- Holds the motor of an exoskeleton joint true to its strain wave gear, and sheds its heat. Heights are from the gear's fixed ring, on the motor side.
- Fixed ring: 85 mm across, 7 thick; up to half its rim is free for centring. The gear's moving parts, 63 mm across, end level with its face.
- Twelve M3 screws on a 76 mm circle, at 15°, 45° and so on, pass through from the end cap into the gear's seat.
- Rotor bearing: 25 × 37 × 7 mm, from 3 to 10 mm up.
- Stator: 69 mm across with a 42 mm bore, from 13 to 31 mm; windings 66 across and 44 inside, from 7 to 37. Leads leave at 90°.
- End cap: seats at 39 mm with a 69 mm spigot; three M3 screws on the same circle at 0°, 120° and 240°.
- A fan blows past the outside. Keep within 100 mm across. 200 a year.

Gear and rotor must share an axis, so this is a turned piece in 6061, which also conducts heat well. Stator and bearing seats are bored in one chucking, the gear ring's seat in the other.

The ring's seat is 85 mm and 3.3 deep. Inside it a recess of 68 mm, 1.5 deep, clears the moving gear. A bulkhead carries the bearing. The windings reach lower than its top, so a well is sunk round the bearing seat; 4 mm of floor remains.

The can is 84 mm across. The long screws run in its wall, 1.8 mm from the 69.04 mm stator bore. Between them eight flutes, 5 mm deep, bring cooling air within 2.5 mm of the stator. No flute is cut where the cap's three threads and the 10 mm notch for the leads lie.

The model, in CadQuery:

```python
"""Motor housing. Z runs toward the end cap; the ring's face on the motor side, from which the brief counts heights, lies at z = 37."""

import math
import cadquery as cq

PITCH = {3: 0.5, 4: 0.7, 5: 0.8, 6: 1, 8: 1.25, 10: 1.5}
CLEAR = {3: 3.4, 4: 4.5, 5: 5.5, 6: 6.6, 8: 9, 10: 11}
BOND = 0.02
LEAD_IN = 0.5
TAPPED = {"drive": 6, "housing": 11.5, "pillar": 9.5, "driver": 5.5, "splice": 12, "cover": 8.5, "ankle": 10, "tappet": 12, "stirrup": 15.5, "beam": 16, "box": 8}  # depths of blind threads
SHOULDER_D = 68
SPLINE_D = 85
SPLINE_Z = (30, 37)
SPLINE_SEAT = 3.3
BARREL_D = 92
BARREL_TOP = 40
CAN_D = 84
CAN_TOP = 76
BULKHEAD_Z, WELL_Z = (38.5, 46), 42.5  # the windings' lower ends lie in a well of the bulkhead
FLUTE_D, FLUTE_DEPTH = 20, 5  # between the screws, for the cooling air
STATOR_D = 69
STATOR_BORE = 42
STATOR_Z = (50, 68)
WINDING_D = 66
FRONT_BEARING, FRONT_Z = (25, 37, 7), 40  # 6805 C3, as the stainless shaft grows more than the rings when warm
NOTCH_W, NOTCH_Z = 10, 68


def polar(r, angle):
    return (r * math.cos(math.radians(angle)), r * math.sin(math.radians(angle)))


def circle_of(pitch_d, count, first=0):
    return [polar(pitch_d / 2, first + k * 360 / count) for k in range(count)]


SPLINE_HOLES = circle_of(76, 12, 15)
FLUTES = [polar((CAN_D + FLUTE_D) / 2 - FLUTE_DEPTH, angle) for angle in (30, 60, 150, 180, 210, 270, 300, 330)]
CAP_HOLES = circle_of(76, 3)
HOUSING_PROFILE = [
    (SPLINE_D / 2, SPLINE_Z[1] - SPLINE_SEAT, LEAD_IN), (BARREL_D / 2, SPLINE_Z[1] - SPLINE_SEAT, LEAD_IN), (BARREL_D / 2, BARREL_TOP, 2), (CAN_D / 2, BARREL_TOP),
    (CAN_D / 2, CAN_TOP, LEAD_IN), ((STATOR_D + 2 * BOND) / 2, CAN_TOP, LEAD_IN), ((STATOR_D + 2 * BOND) / 2, STATOR_Z[0]), (WINDING_D / 2 + 0.5, STATOR_Z[0]),
    (WINDING_D / 2 + 0.5, BULKHEAD_Z[1]), ((FRONT_BEARING[1] + BOND) / 2, BULKHEAD_Z[1], LEAD_IN), ((FRONT_BEARING[1] + BOND) / 2, FRONT_Z), (16, FRONT_Z), (16, BULKHEAD_Z[0]),
    (SHOULDER_D / 2, BULKHEAD_Z[0]), (SHOULDER_D / 2, SPLINE_Z[1]), (SPLINE_D / 2, SPLINE_Z[1])]


def chamfered(profile):
    """The points of a closed profile whose corners are (x, y) or (x, y, chamfer)."""
    corners, points = [cq.Vector(p[0], p[1]) for p in profile], []
    for k, p in enumerate(corners):
        size = profile[k][2] if len(profile[k]) > 2 else 0
        into, onward = (p - corners[k - 1]).normalized(), (corners[(k + 1) % len(corners)] - p).normalized()
        points += [p - into * size, p + onward * size] if size else [p]
    return [(p.x, p.y) for p in points]


housing = cq.Workplane("XZ").polyline(chamfered(HOUSING_PROFILE)).close().revolve(360, (0, 0, 0), (0, 1, 0))

# the stator's leads leave here
notch = (
    cq.Workplane("XY", origin=(0, CAN_D / 2, NOTCH_Z))
    .box(NOTCH_W, 20, CAN_TOP - NOTCH_Z, centered=(True, True, False))
)
well = (
    cq.Workplane("XY", origin=(0, 0, WELL_Z))
    .circle((WINDING_D + 1) / 2)
    .circle(STATOR_BORE / 2)
    .extrude(BULKHEAD_Z[1] - WELL_Z)
)

result = (
    housing.cut(notch)
    .cut(well)
    .copyWorkplane(cq.Workplane("XY", origin=(0, 0, CAN_TOP)))
    .pushPoints(SPLINE_HOLES)
    .hole(CLEAR[3], CAN_TOP - SPLINE_Z[1])
    .pushPoints(CAP_HOLES)
    .hole(3, TAPPED["drive"])
    .pushPoints(CAP_HOLES)
    .hole(3 - PITCH[3], TAPPED["drive"] + 3 * PITCH[3])
    .pushPoints(FLUTES)
    .hole(FLUTE_D, CAN_TOP - BARREL_TOP)
)
```
